The supply cable of a crane grab hangs in a free loop and swings all day. Its plug must feel none of this, so the cable is held at the rim of the grab's top flange.

- The cable is 30 mm thick and runs vertically. It wears a rubber sleeve, 49 mm in diameter and 77 mm long between two collars of 58 mm.
- The flange is 25.4 mm thick, with a flat, upright seat on its rim.
- In the seat are two M10 threads at mid-thickness, 37 mm to each side of the cable.
- The holder itself may not rise above the flange's top face.
- The hanging loop weighs about 10 kg.
- The cable must come out without being threaded through anything.
- Thirty grabs a year.

To free the cable sideways, the clamp is split into two halves, and both halves are the same piece. Each is a block of 31.75 × 101.6 × 76 mm with half of a 46 mm bore in one face. Closed, they squeeze the 49 mm sleeve by 3 mm, and its collars keep it from sliding through the 76 mm height.

Four 11 mm holes take M10 screws, 37 mm to each side. The upper pair is 12.7 mm below the top, so it meets the threads in the flange while the top stays flush. The lower pair passes below the flange and takes nuts, so the sleeve is gripped evenly over its height.

About 8.7 mm of steel remains behind the bore. S355 flat bar is sawn to length, hollowed on the mill and drilled; at 60 a year, a casting would not repay its pattern.

CAD program (CadQuery, mm):

```python
"""Strain relief. Two half shells, bolted to the rim of the top flange, close on the supply cable's rubber sleeve"""

import cadquery as cq

T25 = 25.4
T32 = 31.75
RELIEF_W = 101.6
RELIEF_H = 76
RELIEF_BORE = 46
RELIEF_BOLT = 37

shell = (
    cq.Workplane("XY")
    .box(T32, RELIEF_W, RELIEF_H, centered=(False, True, True))
    .faces(">Z")
    .workplane(origin=(0, 0, 0))
    .hole(RELIEF_BORE)
    .faces(">X")
    .workplane(origin=(0, 0, 0))
    .rarray(2 * RELIEF_BOLT, RELIEF_H - T25, 2, 2)
    .hole(11)
)

result = shell
```
